This front half of a toy robot's left arm closes on a rear half round the shoulder shaft and carries the fist. Measure x from the figure's centre plane, z from the shoulder axis, and y from the seam. The body ends at x 21. The 7.5 mm shaft runs to x 30, with a 9 mm head at x 24.6 to 25.6 and a friction ring at x 26.6 that works in a 7.7 mm bore; a 3 mm wire end reaches x 31.2. The fist meets the arm at x 38, z −37, bent 12° forward. Its spigot is 7.6 by 3.2 mm, with an eye 4.4 mm wide and 5 mm high. The rear half has a 2.2 mm pin, 3.2 mm long, at x 25.4, z −7.4, and brings 2.3 mm tapping screws at x 28.4, z 7 and x 38, z −31.9, whose tips reach 6.4 and 5.2 mm in front of the seam. A child may pull the fist outward with 67 N, 46 mm below the axis. Yearly need: 300,000.

The sideways pull decides the section. Just under the shoulder collar the closed arm sees about 67 × 41 = 2,750 N mm. A 9 mm round with an oval core of 3.2 by 6 mm has a modulus of 69 mm³, so a straight bar would see about 40 MPa. But the arm curves here on an 11.5 mm radius, which raises the stress on the inside of the bend to about 55 MPa. ABS yields at about 42, so a 9 mm round would be too weak by about 13 MPa. The arm is therefore an 11 mm round over the same core, which brings the stress down to about 33 MPa and still needs a test. Each half bears half of the pull, so the rear half's designer is asked for the same 11 mm round, with a 13.2 mm elbow ring and an 11.8 mm flat under the collar to match. The flanks beside the core are 3.9 mm thick and may sink as they cool. Most other walls are 1.4 mm.

The half is moulded in ABS and draws straight from the seam. Two half-round seats leave a 1.6 mm slot between them for the shaft's head, which keeps the arm on. The outer seat flares to 8.6 mm at the seam, so that closing the arm cannot nip the friction ring.

At the wrist, a hollow peg 4.2 mm wide stands in the fist's eye, and the screw runs through it. Both screws bite in 1.8 mm pilots. A 2.4 mm socket takes the rear half's pin.

The part in CadQuery (millimetres):

```python
"""Left arm front."""

import math
import cadquery as cq

REACH = 40  # longer than any half of the figure is deep
DRAFT, RIB_DRAFT = 1, 0.6
ARM_WALL = 1.4
YOKE_X = 21
RELIEF = 0.6
SCREW_L = 8
WRIST_SCREW_L = 10
PILOT_D, TIP_ROOM, BOSS_D, WELL_FLOOR = 1.8, 0.7, 4.6, 1.6
HUB_X = YOKE_X + 0.3
ARMOUR = [(HUB_X, -4.2, 4.2, 4.2), (21.7, -9.2, 7.6, 7.8), (23.2, -12.2, 10, 9.8), (25.6, -12.2, 11.3, 10.7),
          (28.2, -9.8, 11.8, 10.6), (30.8, -5, 11.4, 9.2), (32.7, 0, 10, 6.4), (33.6, 4.2, 7.6, 1.8)]
STRAPS = [(7.8, -0.6, 0.45), (5, 1.6, 0.9)]  # width, z of the rounded end, rise
STRAP_X, STRAP_LEAN = 26.4, 11
ARM_X = 38
ELBOW_Z, UPPER_ARM_R, UPPER_ARM_BEND, UPPER_ARM_SWEEP = -15, 5.5, 11.5, (-18, 75)  # so tight a bend adds half to the stress on its inside
UPPER_ARM_CORE = (1.6, 3)  # half width and depth of the oval core; a sideways pull on the hand bends the thick flanks beside it
ELBOW_FUNNEL = [(1, -15.5), (9, -23.5), (9, -REACH)]  # the long left forearm's room opens as a cone under those flanks: radius, z
COLLAR_R, COLLAR_DEPTH, COLLAR_AT = 7.2, 4.5, 63
COLLAR_GROOVE = [(6.7, 1.1), (7.4, 0.7), (10, 0.6), (10, 1.6), (6.7, 1.5)]  # parts the left collar from the armour: radius, height
FOREARM = [(-40, 5.6), (-37, 5.8), (-35.6, 6.4), (-31, 8), (-25, 8.5), (-19.5, 7.6), (-16.4, 5.9), (-14.6, 2.8)]  # z, radius
WRIST_Z, WRIST_BEND, WRIST_GAP = -37, 12, 0.15
FOREARM_RIB = [(4.4, -35.2), (4.2, -31), (2, -27), (2, -17.5)]
ELBOW_RING, WRIST_RING = (-16, 5.8, 0.8), (-35.2, 6.2, 0.7)  # z, radius, bead
ELBOW_DISC = (ARM_X + 8.9, -24.5, 3.6, 0.6, 0, 2)
ARM_SCREW, ARM_PIN = (28.4, 0, 7), (25.4, -7.4)
PIN_D, PIN_BOSS_D, PIN_PLAY, SOCKET_DEPTH = 2.2, 4.4, 0.2, 5.4  # locates the halves
TONGUE_W, TONGUE_T, TONGUE_PLAY, CUFF_T = 7.6, 3.2, 0.1, 1.8
EYE_UP = 5.4
WRIST_PEG_D = 4.2
WRIST_PEG_H = 2.2
WRIST_SEAT = 4.8  # y of the screw's head
END_PLAY = 0.3
SEAT_PAD = 6.5
CORE_WIRE_D = 3
CORE_WIRE_X = 31.2
SHAFT_HEAD_T = 1
ARM_SEAT_D, GRIP_X, SHAFT_END_X = 7.7, 24.3, 30
RING_CORD = 1
RING_X = 26.6
RING_MOUTH, RING_MOUTH_DEPTH = 8.6, 1.8  # each arm half's seat flares at the seam, so that it cannot nip the ring
OUTER_SEAT_X = GRIP_X + SHAFT_HEAD_T + 2 * END_PLAY
ALONG_X = cq.Plane(origin=(0, 0, 0), xDir=(0, 0, 1), normal=(-1, 0, 0))


def spaced(rows, count):
    """Rows at even steps along smooth curves through the given ones."""
    steps = [math.hypot(b[0] - a[0], max(abs(v - u) for u, v in zip(a[1:5], b[1:5]))) for a, b in zip(rows, rows[1:])]
    run = [0]
    for step in steps:
        run.append(run[-1] + step)
    rates = [[(v - u) / h for u, v in zip(a, b)] for a, b, h in zip(rows, rows[1:], steps)]
    slopes = [rates[0], *([math.copysign(min(abs(p * k + q * h) / (h + k), 2.5 * abs(p), 2.5 * abs(q)), p) if p * q > 0 else 0
                           for p, q in zip(a, b)] for a, b, h, k in zip(rates, rates[1:], steps, steps[1:])), rates[-1]]
    out = []
    for s in (run[-1] * i / (count - 1) for i in range(count)):
        k = min(sum(r <= s for r in run), len(steps)) - 1
        t, h = (s - run[k]) / steps[k], steps[k]
        out.append([(1 + 2 * t) * (1 - t) ** 2 * a + t * (1 - t) ** 2 * h * p + t * t * (3 - 2 * t) * b + t * t * (t - 1) * h * q
                    for a, b, p, q in zip(rows[k], rows[k + 1], slopes[k], slopes[k + 1])])
    return out


def grown(rows, by):
    """The rows of a body whose surface lies `by` further out; negative for the room inside a wall."""
    fine, way, out = spaced(rows, 800), math.copysign(1, by), []
    heights = [row[0] for row in fine]
    first, last = heights[0] - 0.9 * by, heights[-1] + 0.9 * by
    for z in (first + (last - first) * (1 - math.cos(math.pi * i / 200)) / 2 for i in range(201)):
        near = [(row, math.sqrt(by**2 - (row[0] - z) ** 2)) for row in fine if abs(row[0] - z) < abs(by)]
        sizes = [s * way * max(s * way * row[i] + d for row, d in near) for i, s in ((1, -1), (2, 1), (3, 1), (4, 1))]
        if min(sizes[1] - sizes[0], 2 * sizes[2], 2 * sizes[3]) > 1.5 and (by > 0 or first - 0.1 * by <= z <= last + 0.1 * by):
            out.append([z, *sizes, *fine[min(sum(h <= z for h in heights), len(fine) - 1)][5:]])
    return out


def ring(z, x0, x1, front, rear, full_front, full_rear):
    """A section that is widest on the seam, so that both halves draw."""

    def point(step):
        quarter, t = divmod(step % 24 / 6, 1)
        x, y, k = ((x0, -front, full_front), (x1, -front, full_front), (x1, rear, full_rear), (x0, rear, full_rear))[int(quarter)]
        t = 1 - t if quarter % 2 else t
        across, deep = (1 - t) ** 2 * (1 + 2 * t) + 3 * k * t * t * (1 - t), t * t * (3 - 2 * t) + 3 * k * t * (1 - t) ** 2
        return cq.Vector((x0 + x1) / 2 * (1 - across) + x * across, y * deep, z)

    def arc(first, last):
        ways = [(point(first + 0.01) - point(first)) * 100, (point(last) - point(last - 0.01)) * 100]
        return cq.Edge.makeSpline([point(i) for i in range(first, last + 1)], tangents=ways,
                                  parameters=list(range(last - first + 1)), scale=False)

    return cq.Wire.assembleEdges([arc(-2, 14), arc(14, 17), arc(17, 22)])


def form(rows, by=0, count=20):
    """A smooth body through rows."""
    rows = spaced(grown(rows, by) if by else rows, count)
    # A short straight run of close sections at each end keeps the loft from curling there
    start, end = ([[u + (v - u) * i / 12 for u, v in zip(a, b)] for i in range(9)] for a, b in (rows[:2], rows[:-3:-1]))
    return cq.Solid.makeLoft([ring(*row) for row in start + rows[1:-1] + end[::-1]])


def whole(half, x=0):
    """A symmetric outline from its half."""
    return [(x + u, z) for u, z in half] + [(x - u, z) for u, z in reversed(half)]


def turned(profile, plane):
    """A profile of (radius, height) points turned about the plane's normal."""
    closed = [(0, profile[0][1]), *(p for p in profile if p[0]), (0, profile[-1][1])]
    body = cq.Workplane("XZ").polyline(closed).close().revolve(360, (0, 0, 0), (0, 1, 0))
    return body.rotate((0, 0, 0), (0, 0, 1), 37).val().moved(cq.Location(plane))


def along_y(x, y, z):
    return cq.Plane(origin=(x, y, z), xDir=(1, 0, 0), normal=(0, -1, 0))


def post(x, y, z, d, length=REACH):
    """A boss that grows from its end face toward the wall."""
    return turned([(d / 2, 0), (d / 2 + length * math.tan(math.radians(RIB_DRAFT)), length)], along_y(x, y, z))


def disc(x, z, radius, rise, lean, root):
    """A stepped disc with a domed centre, its axis on the seam."""
    r, inner = radius, 0.74 * radius
    edge = min(0.8, radius / 7)
    u, v = inner - 0.1 * rise, 0.45 * rise  # foot of the dome
    bulge = math.tan((math.atan2(rise - v, u) - math.atan(0.06)) / 2) / 2
    return (
        cq.Workplane("XZ")
        .moveTo(0, -root)
        .lineTo(r + 0.2, -root)
        .lineTo(r, -edge)
        .radiusArc((r - edge, 0), -edge * 1.1)
        .lineTo(inner, 0.1)
        .lineTo(u, v)
        .threePointArc((u / 2 + bulge * (rise - v), (rise + v) / 2 + bulge * u), (0, rise))
        .close()
        .revolve(360, (0, 0, 0), (0, 1, 0))
        .rotate((0, 0, 0), (0, 0, 1), 37)
        .rotate((0, 0, 0), (0, 1, 0), 90 - lean)
        .translate((x, 0, z))
    )


def shaft_seat(d, length):
    """A half-round seat for a shaft, open toward the other half."""
    return cq.Workplane("YZ").center(d, 0).slot2D(3 * d, d).extrude(length, both=True)


def pilot_hole(x, y, z, grip=SCREW_L - WELL_FLOOR):
    r = PILOT_D / 2
    return turned([(r + 0.3, -TONGUE_T), (r + 0.3, -0.1), (r, 0.3), (r - 0.06, grip + TIP_ROOM)], along_y(x, y, z))


def armour(by=0):
    rows = [(-x, low, high, depth, depth, 0.56, 0.56) for x, low, high, depth in reversed(ARMOUR)]
    return form(rows, by).moved(cq.Location(ALONG_X))


def forearm(by=0):
    return form([(z, ARM_X - r, ARM_X + r, r, r, 0.553, 0.553) for z, r in FOREARM], by, 14)


def elbow_plane(angle):
    """A plane across the curved upper arm, `angle` up from the elbow; its normal points toward the shoulder."""
    c, s = math.cos(math.radians(angle)), math.sin(math.radians(angle))
    origin = (ARM_X - UPPER_ARM_BEND + UPPER_ARM_BEND * c, 0, ELBOW_Z + UPPER_ARM_BEND * s)
    return cq.Plane(origin=origin, xDir=(c, 0, s), normal=(-s, 0, c))


def wrist():
    """Where a hand sits on its arm."""
    return cq.Location((ARM_X, 0, WRIST_Z), (1, 0, 0), -WRIST_BEND)


def upper_arm(section):
    """A section swept along the upper arm's curve."""
    first, last = UPPER_ARM_SWEEP
    plane = elbow_plane(first)
    return (
        cq.Workplane(plane)
        .add(section.val().moved(cq.Location(plane)))
        .toPending()
        .revolve(last - first, (-UPPER_ARM_BEND, 0, 0), (-UPPER_ARM_BEND, -1, 0))
    )


def arm_body():
    # The upper arm meets the collar, like the elbow ring, on a flat face wider than itself
    collar = [(COLLAR_R - 1.3, -0.9), (COLLAR_R - 0.7, -0.6), (COLLAR_R, 0.2), (COLLAR_R, COLLAR_DEPTH)]
    return (
        cq.Workplane(obj=armour())
        .union(turned(collar, elbow_plane(COLLAR_AT)))
        .union(upper_arm(cq.Workplane().circle(UPPER_ARM_R).rotate((0, 0, 0), (0, 0, 1), 37)))
        .union(forearm())
    )


def collar_groove():
    groove = cq.Workplane("XZ").polyline(COLLAR_GROOVE).close().revolve(360, (0, 0, 0), (0, 1, 0))
    return groove.rotate((0, 0, 0), (0, 0, 1), 37).val().moved(cq.Location(elbow_plane(COLLAR_AT)))


def beaded_ring(z, radius, bead):
    return (
        cq.Workplane()
        .cylinder(2 * bead, radius + bead)
        .edges("%CIRCLE")
        .fillet(0.9 * bead)
        .rotate((0, 0, 0), (0, 0, 1), 37)
        .translate((ARM_X, 0, z))
    )


def on_hand():
    """The hand's own frame on its arm."""
    return wrist() * cq.Location((0, 0, -WRIST_GAP))


def wrist_eye():
    """Where the wrist screw crosses the middle of the hand's spigot."""
    return (on_hand() * cq.Location((0, 0, EYE_UP))).toTuple()[0]


def peg_span():
    """Lowest and highest point of the wrist peg in the hand's frame; it is oval, because the screw passes askew by the wrist's bend."""
    bend = math.radians(WRIST_BEND)
    foot, r = EYE_UP - TONGUE_T / 2 * math.tan(bend), WRIST_PEG_D / 2 / math.cos(bend)
    return foot - r, foot + r + WRIST_PEG_H * math.tan(bend)


def oval(low, high, width, x=0, y=0):
    """An upright oval outline in the front view."""
    return cq.Workplane("XZ", origin=(x, y, (low + high) / 2)).slot2D(high - low, width, 90).val()


def wrist_peg():
    """It draws with the arm half, and takes the hand along the hand's own y."""
    (low, high), lead = peg_span(), 0.12
    rise = WRIST_PEG_H * math.tan(math.radians(WRIST_BEND))
    foot = oval(low, high, WRIST_PEG_D, y=-TONGUE_T / 2)
    tip = oval(low + rise + lead, high - lead / 2, WRIST_PEG_D - 2 * lead, y=WRIST_PEG_H - TONGUE_T / 2)
    return cq.Solid.makeLoft([foot, tip], True).moved(on_hand())


def wrist_boss():
    """The boss of the wrist screw, which ends on the hand's spigot."""
    x, _, z = wrist_eye()
    low, high, start = z - BOSS_D / 2, z + BOSS_D / 2 + 0.7, 3
    wider = (REACH + start) * math.tan(math.radians(RIB_DRAFT))
    boss = cq.Solid.makeLoft([oval(low, high, BOSS_D, x, start), oval(low - wider, high + wider, BOSS_D + 2 * wider, x, -REACH)], True)
    past = cq.Solid.makeBox(30, 30, 30, cq.Vector(-15, -TONGUE_T / 2, -10)).moved(on_hand())
    return cq.Workplane(obj=boss).cut(past)


def cuff_wall():
    """Shuts the wrist round the hand's spigot."""
    return cq.Solid.makeBox(24, 24, 12, cq.Vector(-12, -12, CUFF_T - 12)).moved(wrist())


def wrist_socket():
    """The spigot's room in the cuff, open toward the other half."""
    wide, top = TONGUE_W / 2 + TONGUE_PLAY, CUFF_T + 2
    return cq.Solid.makeBox(2 * wide, TONGUE_T / 2 + 4, top + 1, cq.Vector(-wide, -TONGUE_T / 2, -1)).moved(on_hand())


def ring_mouth():
    """Flares the outer seat at the seam, where the friction ring lies."""
    half = [(1, RING_MOUTH / 2 + 0.1), (0, RING_MOUTH / 2), (-RING_MOUTH_DEPTH, ARM_SEAT_D / 2 - 0.55)]
    return (
        cq.Workplane("YZ", origin=(OUTER_SEAT_X - END_PLAY, 0, 0))
        .polyline(half + [(y, -z) for y, z in reversed(half)])
        .close()
        .extrude(RING_X + RING_CORD - OUTER_SEAT_X + END_PLAY)
    )


def shaft_pads():
    """The two seats of the cross shaft, tied together through the screw's boss; the outer one runs down into the collar."""
    screw_z = ARM_SCREW[2]

    def outline(y, by=0):
        left, right, top, bar = HUB_X - 1 - by, SHAFT_END_X + by, screw_z + 0.4 + by, screw_z - 1.4 - by
        grip, outer = GRIP_X + by, OUTER_SEAT_X - by
        points = [(left, -SEAT_PAD - by), (grip, -SEAT_PAD - by), (grip, bar), (outer, bar), (outer, -2 * SEAT_PAD - by),
                  (right, -2 * SEAT_PAD - by), (right, top), (left, top)]
        return cq.Workplane("XZ", origin=(0, y, 0)).polyline(points).close().val()

    return cq.Solid.makeLoft([outline(1), outline(-REACH, (REACH + 1) * math.tan(math.radians(RIB_DRAFT)))], True)


def strap(width, end, rise):
    """A strap that stands out from the armour."""
    narrower = REACH * math.tan(math.radians(DRAFT))
    near = oval(end, end + REACH, width, STRAP_X)
    far = oval(end + narrower, end + REACH - narrower, width - 2 * narrower, STRAP_X, -REACH)
    band = cq.Workplane(obj=cq.Solid.makeLoft([near, far], True))
    return band.rotate((STRAP_X, 0, 0), (STRAP_X, 1, 0), STRAP_LEAN).intersect(armour(rise))


def forearm_rib():
    return (
        cq.Workplane("XZ", origin=(0, -2, 0))
        .polyline(whole(FOREARM_RIB, ARM_X))
        .close()
        .extrude(REACH - 2)
        .edges("|Y")
        .fillet(0.6)
        .intersect(forearm(RELIEF))
    )


def make_left_arm_front():
    eye_x, eye_y, eye_z = wrist_eye()
    boss = wrist_boss()

    funnel = turned(ELBOW_FUNNEL, cq.Plane(origin=(ARM_X, 0, 0), xDir=(1, 0, 0), normal=(0, 0, 1)))
    width, depth = UPPER_ARM_CORE
    room = (
        cq.Workplane(obj=armour(-ARM_WALL))
        .union(upper_arm(cq.Workplane().ellipse(depth, width).rotate((0, 0, 0), (0, 0, 1), 90)))
        .union(cq.Workplane(obj=forearm(-ARM_WALL)).intersect(funnel))
    )
    for fitting in (shaft_pads(), boss, cuff_wall(), post(ARM_PIN[0], 0, ARM_PIN[1], PIN_BOSS_D), post(*ARM_SCREW, BOSS_D)):
        room = room.cut(fitting)

    elbow_disc = disc(*ELBOW_DISC)
    rear = cq.Workplane(obj=cq.Solid.makeBox(200, 100, 300, cq.Vector(-100, 0, -100)))
    part = (
        arm_body()
        .union(beaded_ring(*ELBOW_RING))
        .union(beaded_ring(*WRIST_RING))
        .union(elbow_disc)
        .union(elbow_disc.mirror("YZ", (ARM_X, 0, 0)))
        .cut(rear.cut(boss))
    )
    for row in STRAPS:
        part = part.union(strap(*row))
    part = (
        part.union(forearm_rib())
        .cut(room)
        .cut(collar_groove())
        .cut(cq.Solid.makeBox(30, 30, 20, cq.Vector(-15, -15, -20)).moved(wrist()))
        .cut(wrist_socket())
    )

    # Seats for the cross shaft, and room for its wire's end
    part = (
        part.cut(shaft_seat(ARM_SEAT_D, SHAFT_END_X + END_PLAY))
        .cut(shaft_seat(CORE_WIRE_D + 2 * END_PLAY, CORE_WIRE_X + 2 * END_PLAY))
        .cut(ring_mouth())
    )

    r, face = (PIN_D + PIN_PLAY) / 2, eye_y - TONGUE_T / 2 / math.cos(math.radians(WRIST_BEND))
    return (
        part.union(wrist_peg())
        .cut(turned([(r + 0.3, -0.1), (r, 0.3), (r - 0.05, SOCKET_DEPTH)], along_y(ARM_PIN[0], 0, ARM_PIN[1])))
        .cut(pilot_hole(*ARM_SCREW))
        .cut(pilot_hole(eye_x, face, eye_z, WRIST_SCREW_L - WRIST_SEAT + face))
    )


result = make_left_arm_front()
```
